Needed 2,000 times a year: the part that removes the axial play from a motor's bearing pair, adjustable from outside and then locked. Its datum is the back of the front bearing, whose outer ring offers a flat from 14 to 16.4 mm diameter, while the inner ring, 9.5 mm across and flush with it, turns together with an 8 mm screw that passes through the middle. The aluminium housing has the bearing's 17 mm bore up to 0.2 mm ahead of the datum, a relief of 18.2 mm diameter from there to 1.5 mm, and an M18 x 0.75 thread from 1.5 to 5 mm; it ends there at the tip of the motor's mounting pilot, beyond which nothing may stand out; the preload is 50 N, and the part also carries 375 N of working thrust and 1.2 kN in a collision.

The ring has to press on the stationary outer ring and touch nothing that turns. I give it a nose 0.7 mm high with a 14 mm bore. Behind the nose the bore narrows to 9 mm, which clears the 8 mm screw by 0.5 mm all round and stands 0.7 mm off the turning inner ring.

In a collision the nose bears 1,200 N on 57 mm², or 21 MPa, which brass carries easily. C360 also cuts cleanly, and nose and thread are turned in one chucking so that the ring presses squarely.

The threaded body is 3.8 mm long with a 0.5 mm lead-in at each end. Overall the ring is 4.5 mm, so it stays 0.5 mm inside the pilot's tip. Two holes, 2 mm across and 2 mm deep on a 13 mm circle, take a pin spanner. They are drilled in a jig. Thread locker keeps the setting.

The part in CadQuery (millimetres):

```python
"""Preload ring. z = 0 bears on the front bearing's outer ring; thread M18 x 0.75."""

import cadquery as cq

MOTOR_BEARING = (6, 17, 6)  # 706A, angular contact, two face to face: bore, outside, width
RACE_D = 14
RING_D = 18
RING_T = 3.8
RING_NOSE = 0.7
RING_BORE = 9
RING_HOLE, RING_HOLE_PCD, RING_HOLE_DEPTH = 2, 13, 2  # for a pin spanner
RING_NOSE_D, RING_EDGE = MOTOR_BEARING[1] - 0.4, 0.5


def turned(*half_section):
    """A solid of revolution about z from (radius, z) corners."""
    return cq.Workplane("XZ").polyline(half_section).close().revolve(360, (0, 0, 0), (0, 1, 0))


top, r, nose, lead_in = RING_NOSE + RING_T, RING_D / 2, RING_NOSE_D / 2, RING_EDGE
ring = (
    turned((RACE_D / 2, 0), (nose, 0), (nose, RING_NOSE), (r - lead_in, RING_NOSE), (r, RING_NOSE + lead_in), (r, top - lead_in), (r - lead_in, top),
           (RING_BORE / 2, top), (RING_BORE / 2, RING_NOSE), (RACE_D / 2, RING_NOSE))
    .faces(">Z").workplane(origin=(0, 0, top))
    .polarArray(RING_HOLE_PCD / 2, 0, 360, 2)
    .hole(RING_HOLE, RING_HOLE_DEPTH)
)

result = ring
```
